On a worn arm support, the right strut stands in a cloth sleeve, and this piece is the sleeve's front face, toward the wearer's back; 500 a year, exposed to rain, detergent and rubbing. With x outward from the strut's rod and z up from the ball joint at its foot, the strut's body fills x = −65 to 11 mm and z = 152 to 515 mm, and a thumb lever on its outer edge swings out to about x = 21 mm near z = 200 mm. A foam pad 6 mm thick lies between body and cloth, a 30.6 mm wide gusset is sewn to the rim at both sides and the foot, the top stays open for the strut to go in, a hood overlaps the top from z = 521 mm, and an elastic band that steadies the strut is sewn on between x = −24 mm and the inner edge, at z = 392 to 520 mm, pulling with about 25 N.

Flat cloth would pull tight over the foam's edges and pucker at the seam, so I stretch 0.7 mm nylon cloth over a hot block, which sets it in that shape, and trim it. The face stands 6.7 mm proud of its rim, which is the foam plus the cloth itself, and rounds off over 13 mm at the foot, 12 to 13 mm at the inner side and 10 to 13 mm at the outer side, where it is widest beside the thumb lever. Nothing sharp then rubs the wearer's back. At the top the rounding is only 2 mm, because the hood covers that edge.

The outline follows the strut. It runs from z = 149 mm, just under the body, to 533 mm, which leaves 12 mm beneath the hood. The inner edge lies near x = −70 mm. The outer edge is at 13 to 14 mm for most of the height and swells to about 22 mm beside the thumb lever, so the lever can swing under the cloth.

The piece has no opening, and the elastic band is sewn to unbroken cloth.

The part in CadQuery (millimetres):

```python
"""Sleeve back right: the face toward the wearer's back.

x is the brief's. The brief's height z is -y here, so the top edge lies at y = -533.
The rim lies on z = 0, and the face stands out toward +z, away from the strut.
"""

import math
import cadquery as cq

CLOTH = 0.7
SLEEVE = [(-71, 533, 3), (-69, 400, 200), (-69, 215, 100), (-67.5, 149, 8), (21, 149, 9), (22.5, 205, 40), (14.5, 240, 60), (13, 533, 3)]
SLEEVE_EDGE = 13
SLEEVE_FOAM = 6


def sin(degrees):
    return math.sin(math.radians(degrees))


def cos(degrees):
    return math.cos(math.radians(degrees))


SLEEVE_PUFF = SLEEVE_FOAM + CLOTH


def outline(corners):
    """A face on XY through corners (x, y, radius)."""
    points = [cq.Vector(x, y, 0) for x, y, _ in corners]
    face = cq.Face.makeFromWires(cq.Wire.makePolygon(points, close=True))
    for point, (_, _, radius) in zip(points, corners):
        if radius:
            corner = min(face.Vertices(), key=lambda v: (v.Center() - point).Length)
            face = face.fillet2D(radius, [corner])
    return face


def puff(corners, depth, edges, inset=0, skirt=0):
    """A cushion on XY. edges: how far its rounding reaches in from the left, right, lower and upper rim."""
    rim = outline(corners)
    box, rings = rim.BoundingBox(), []
    for angle in range(0, 91, 15):
        a, b, c, d = (inset + (edge - inset) * (1 - cos(angle)) for edge in edges)
        sx, sy = (box.xlen - a - b) / box.xlen, (box.ylen - c - d) / box.ylen
        squeeze = cq.Matrix([[sx, 0, 0, box.xmin * (1 - sx) + a], [0, sy, 0, box.ymin * (1 - sy) + c], [0, 0, 1, (depth - inset) * sin(angle)], [0, 0, 0, 1]])
        rings.append(rim.outerWire().transformGeometry(squeeze))
    cushion = cq.Workplane(obj=cq.Solid.makeLoft(rings))
    if skirt:
        base = cq.Face.makeFromWires(rings[0])
        cushion = cushion.union(cq.Workplane(obj=cq.Solid.extrudeLinear(base, cq.Vector(0, 0, -skirt))))
    return cushion


def cloth_over(cushion, thick=CLOTH):
    """The cloth that is stretched over cushion(inset, skirt)."""
    outside, inside = cushion(0, 0), cushion(thick, 2)
    return outside.cut(inside)


def sleeve_cushion(inset, skirt):
    return puff(SLEEVE, SLEEVE_PUFF, (SLEEVE_EDGE, SLEEVE_EDGE, SLEEVE_EDGE, 2), inset, skirt)


def make_sleeve_back_left():
    return cloth_over(sleeve_cushion)


part = make_sleeve_back_left()

result = part.mirror("XZ")
```
